This open-topped box is the base of an indoor survey robot (150 a year) and carries about 13 kg between two wheels and a caster. Measured in mm from the middle (x), back from the axle (y) and up from the underside (z), each side wall at x ±135 takes a wheel unit's 26 pilot at y 0, z 24 with M6 bolts at y ±25, z 24 ±11; the caster has M5 screws at x ±23, y 262 ±23; and a 270 x 350 lid lies at z 93 from y -40, with M3 screws at x ±123, y -25, 245 and 295. The front wall needs a 30 x 16 sensor window at z 33, the rear wall controls at z 59 (12, 16 and 8 round at x -80, 0, 105; 19 x 12.7 at x 65), and the floor holds for battery (M4, x ±84, y 85 ±25), driver (M4, x -64 ±45, y 185 ±30), circuit board (M3 standoffs pressed into 4.2 holes, x 62 ±48, y 200 ±61) and sensors (M3, x -2, y 185 ±15; M3 at x ±13 from x 0, y -26, and from 8 mm eyes at x ±50, y -26 and x ±96, y 290).

At 150 a year a box full of holes suits sheet: everything is cut flat by laser, and no tool has to be made. I use 2 mm 5052-H32, which takes the 2 mm inside bends.

All four walls fold up from the floor, so wheels, caster and battery hang on one piece without a seam. The side walls turn in at the top as 20 mm lips. These stiffen the long edges and give the lid's six clinch nuts a place. The end walls stay plain and reach the same 93 mm, so the lid rests on them too.

The corners are cut back 5 mm from the outside, 1 mm past the bend, so that the folds don't tear. A gap of 0.5 mm is left between the side walls and the end walls.

The pilot holes are 26.3 mm, which leaves 0.15 mm all round. The caster's nuts are pressed into 6.4 mm holes, so its screws go in from below. The blank's outer edges and the sensors' open windows are broken by 0.3 mm for the hand.

The part in FreeCAD (millimetres):

```python
"""Chassis tub. 2 mm sheet: four walls folded up from the floor, with a lip on each side wall for the lid."""

import math
import FreeCAD as App
import Part
from FreeCAD import Vector

CLEAR = {2.5: 2.9, 3: 3.4, 4: 4.5, 5: 5.5, 6: 6.6}
CLINCH = {3: (4.2, 6.3, 1.5), 4: (5.4, 7.9, 2), 5: (6.4, 8.7, 2)}  # self-clinching nuts: shank, body, height
EDGE = 0.3


def corners(dx, dy, centre=(0, 0)):
    return [(centre[0] + i * dx / 2, centre[1] + j * dy / 2) for i, j in ((1, 1), (-1, 1), (-1, -1), (1, -1))]


def pair(dx, dy, centre=(0, 0)):
    return [(centre[0] + s * dx / 2, centre[1] + s * dy / 2) for s in (1, -1)]


WHEEL_D = 180
AXLE_Z = WHEEL_D / 2
BOX_W, BOX_H, BOX_FRONT, BOX_Z = 270, 93, -40, 66
BOX_REAR = 310
BOX_L = BOX_REAR - BOX_FRONT
SHEET, BEND_R, BOX_LIP, BEND_RELIEF, CORNER_GAP = 2, 2, 20, 1, 0.5
LID_SCREWS = [(x, y) for x in (-123, 123) for y in (-25, 245, 295)]  # clear of the decks that stand on the lid, so that it comes off with them
RANGER_Z, RANGER_WINDOW = 99, (30, 16)
SENSOR_ROW = -26
CLIFF_AT = [(-50, SENSOR_ROW), (50, SENSOR_ROW), (-96, 290), (96, 290)]  # the rear pair flanks the caster
CLIFF_EYE = 8
PANEL_Z, START_X, SWITCH_X, JACK_X = 125, -80, 65, 105  # rear wall
STOP_X = 0
STOP_D = 16
KEY_SWITCH_D = 12
SWITCH_CUTOUT = (19, 12.7)
JACK_D = 8
BATTERY_SIZE, BATTERY_Y = (136, 80, 70), 85
STRAP_W = 70
STRAP_GAP = 1
STRAP_X = BATTERY_SIZE[0] / 2 + STRAP_GAP
STRAP_NUTS = corners(2 * STRAP_X + 30, STRAP_W - 20, (0, BATTERY_Y))
DRIVER_AT = (-64, 185)
DRIVER_TAPS = corners(90, 60, DRIVER_AT)
IMU_AT = (-2, 185)
IMU_TAPS = pair(0, 30, IMU_AT)
POWER_AT = (62, 200)
POWER_POSTS = corners(96, 122, POWER_AT)
POWER_POST_D = 4.2
CASTER_Y = 262
CASTER_NUTS = corners(46, 46, (0, CASTER_Y))
BLOCK_PILOT = 26
BOLT_SPAN = (22, 50)
SEAM = 0.3

SENSOR_TAPS = [p for at in (*CLIFF_AT, (0, SENSOR_ROW)) for p in pair(26, 0, at)]
FLOOR_HOLES = [(CLINCH[5][0], CASTER_NUTS), (POWER_POST_D, POWER_POSTS), (CLIFF_EYE, CLIFF_AT),
               (CLEAR[4], STRAP_NUTS + DRIVER_TAPS), (CLEAR[3], IMU_TAPS + SENSOR_TAPS)]


def drill(places, z, d):
    """Holes through a sheet whose underside is at z."""
    return [Part.makeCylinder(d / 2, SHEET, Vector(x, y, z)) for x, y in places]


def rounded(points, radii):
    """The face inside these square corners, each rounded to its radius."""
    ends = []
    for i, (p, r) in enumerate(zip(points, radii)):
        u = (points[i - 1] - p).normalize() * r
        v = (points[(i + 1) % len(points)] - p).normalize() * r
        ends.append((p + u, p + (u + v) * (1 - math.sqrt(0.5)), p + v))
    edges = []
    for i, (start, middle, end) in enumerate(ends):
        edges.append(Part.LineSegment(ends[i - 1][2], start).toShape())
        if radii[i]:
            edges.append(Part.Arc(start, middle, end).toShape())
    return Part.Face(Part.Wire(edges))


def side_openings():
    """What is cut out of each side wall."""
    z = AXLE_Z - BOX_Z
    holes = [(0, z, BLOCK_PILOT / 2 + 0.15)]
    holes += [(b, a, CLEAR[6] / 2) for a, b in corners(*BOLT_SPAN, (z, 0))]
    return [Part.makeCylinder(r, BOX_W, Vector(-BOX_W / 2, y, z), Vector(1, 0, 0)) for y, z, r in holes]


def front_openings():
    outline = corners(RANGER_WINDOW[0] + 2 * SEAM, RANGER_WINDOW[1] + 2 * SEAM, (0, RANGER_Z - BOX_Z))
    window = rounded([Vector(x, BOX_FRONT, z) for x, z in outline], [3 + SEAM] * 4)
    return [window.extrude(Vector(0, SHEET, 0))]


def rear_openings():
    y, z = BOX_REAR - SHEET, PANEL_Z - BOX_Z
    openings = [Part.makeCylinder(d / 2 + 0.15, SHEET, Vector(x, y, z), Vector(0, 1, 0))
                for x, d in ((START_X, KEY_SWITCH_D), (STOP_X, STOP_D), (JACK_X, JACK_D))]
    w, h = SWITCH_CUTOUT[0] - 0.06, SWITCH_CUTOUT[1] + 0.2  # tight on the switch's spring ribs
    openings.append(Part.makeBox(w, SHEET, h, Vector(SWITCH_X - w / 2, y, z - h / 2)))
    return openings


def folded(way, *line):
    """A bent sheet that runs along way, from the corners of its middle line; all bends are square and turn left."""
    points = [Vector(*p) for p in line]
    left = [way.cross(b - a).normalize() * (SHEET / 2) for a, b in zip(points, points[1:])]
    shifts = [left[0], *(a + b for a, b in zip(left, left[1:])), left[-1]]
    outline = [p - s for p, s in zip(points, shifts)] + [p + s for p, s in zip(points, shifts)][::-1]
    bends = len(points) - 2
    radii = [0] + [BEND_R + SHEET] * bends + [0, 0] + [BEND_R] * bends + [0]
    return rounded(outline, radii).extrude(way)


bend, mid = BEND_R + SHEET, SHEET / 2
x, top, short = BOX_W / 2 - mid, BOX_H - mid, bend + BEND_RELIEF

y = BOX_REAR - SHEET - CORNER_GAP
lip = BOX_W / 2 - BOX_LIP
tub = folded(Vector(0, -(BOX_L - 2 * (SHEET + CORNER_GAP)), 0),
             (-lip, y, top), (-x, y, top), (-x, y, mid), (x, y, mid), (x, y, top), (lip, y, top))
tub = tub.cut([Part.makeBox(BOX_W + 2 * short, 2 * short, 2 * short, Vector(-BOX_W / 2 - short, y - short, -short))
               for y in (BOX_FRONT, BOX_REAR)])

x = short - BOX_W / 2
ends = folded(Vector(BOX_W - 2 * short, 0, 0),
              (x, BOX_FRONT + mid, BOX_H), (x, BOX_FRONT + mid, mid), (x, BOX_REAR - mid, mid), (x, BOX_REAR - mid, BOX_H))
walls = [Part.makeBox(BOX_W, SHEET, BOX_H - short, Vector(-BOX_W / 2, y, short)) for y in (BOX_FRONT, BOX_REAR - SHEET)]
tub = tub.fuse([ends] + walls).removeSplitter()

cut_faces = [f for f in tub.Faces if isinstance(f.Surface, Part.Plane) and f.Area < SHEET * f.OuterWire.Length / 2]
cut_edges = [e for f in cut_faces for e in f.Edges]
# the blank's cut edges are broken for the hand
tub = tub.makeChamfer(EDGE, [e for e in tub.Edges if any(e.isSame(c) for c in cut_edges)])

openings = side_openings() + front_openings() + rear_openings()
for d, places in FLOOR_HOLES:
    openings += drill(places, 0, d)
openings += drill(LID_SCREWS, BOX_H - SHEET, CLINCH[3][0])
tub = tub.cut(openings)

window_at = Vector(0, BOX_FRONT, RANGER_Z - BOX_Z)
window = [e for e in tub.Edges if abs(e.CenterOfMass.y - BOX_FRONT) < 0.01
          and e.CenterOfMass.distanceToPoint(window_at) < 20]
eyes = [e for e in tub.Edges if any(e.CenterOfMass.distanceToPoint(Vector(*p, 0)) < 0.01 for p in CLIFF_AT)]
tub = tub.makeChamfer(EDGE, window + eyes)  # and so are the sensors' open windows

result = tub
Part.show(result)
```
